- Job: lets a sliding tooth hold a router's spindle still while the user tightens the collet nut.
- Spindle seat: 10.00 mm diameter, solid steel, 10 mm long.
- Heights are from the lower bearing's top face, on which the collar rests. It may touch only the inner ring, which is 19 mm across. The fan starts at 10 mm.
- Tooth: 4.5 mm wide and 2 mm thick, at heights 3 to 5 mm. Its tip waits 9.4 mm from the axis and moves in to 6.9 mm.
- The user should find a locking position within a quarter turn.
- Torque: 10 N·m, either way.
- Runs at 13,000 rpm when free.
- Needed: 50,000 a year.

A quarter turn means four notches. Cutting them in 50,000 collars a year would cost a milling operation each, so the collar is metal injection moulded with the notches in place. It is then hardened, and its bore is ground.

The outside is 18 mm, which leaves 0.4 mm to the waiting tooth and stays on the bearing's inner ring. The notches are 5.5 mm wide at the top and about 5.3 mm at the tooth, so it drops in with some 0.8 mm of play. They reach in to 6.4 mm radius, clear of the tip.

They open upward and stop 2.5 mm above the bottom, where a full ring stiffens the collar. The mould parts at that level.

The bore is 9.97 mm, for a press fit. Counting only the ring inside the notches, the pressure is about 123 MPa. With friction of 0.12 that holds 0.12 x 123 x π x 10² x 10/2 = 23 N·m.

The model, in OpenSCAD:

```openscad
// Lock collar.

$fn = 96;

COLLAR_BORE = 10;
COLLAR_D = 18;
COLLAR_H = 10;
NOTCHES = 4;
PRESS = 0.03;
TOOTH = [-9.4, 4.5];  // tip and width

PARTING = 2.5;  // height of the widest section and of the notch floors
stock = 0;
eps = 0.01;

// The collar's body, drafted both ways from the parting height.
module body() {
    rotate_extrude()
        polygon([
            [0, 0],
            [COLLAR_D / 2 - PARTING * tan(1), 0],
            [COLLAR_D / 2, PARTING],
            [COLLAR_D / 2 - (COLLAR_H - PARTING) * tan(0.7), COLLAR_H],
            [0, COLLAR_H]
        ]);
}

// A rectangular pocket cutter with its floor at z = 0; size is taken at the
// given depth above the floor, and it narrows downwards by the draft.
module pocket(size, depth, draft) {
    foot = [for (s = size) s - 2 * depth * tan(draft)];
    head = [for (s = size) s + 2 * eps * tan(draft)];
    linear_extrude(height = depth + eps, scale = [head[0] / foot[0], head[1] / foot[1]])
        square(foot, center = true);
}

difference() {
    body();

    for (i = [0 : NOTCHES - 1])
        rotate([0, 0, i * 360 / NOTCHES])
            translate([COLLAR_D / 2, 0, PARTING])
                pocket([5.2, TOOTH[1] + 1], COLLAR_H - PARTING, 1);

    translate([0, 0, -eps])
        cylinder(r = (COLLAR_BORE - PRESS) / 2 - stock, h = COLLAR_H + 2 * eps);
}
```
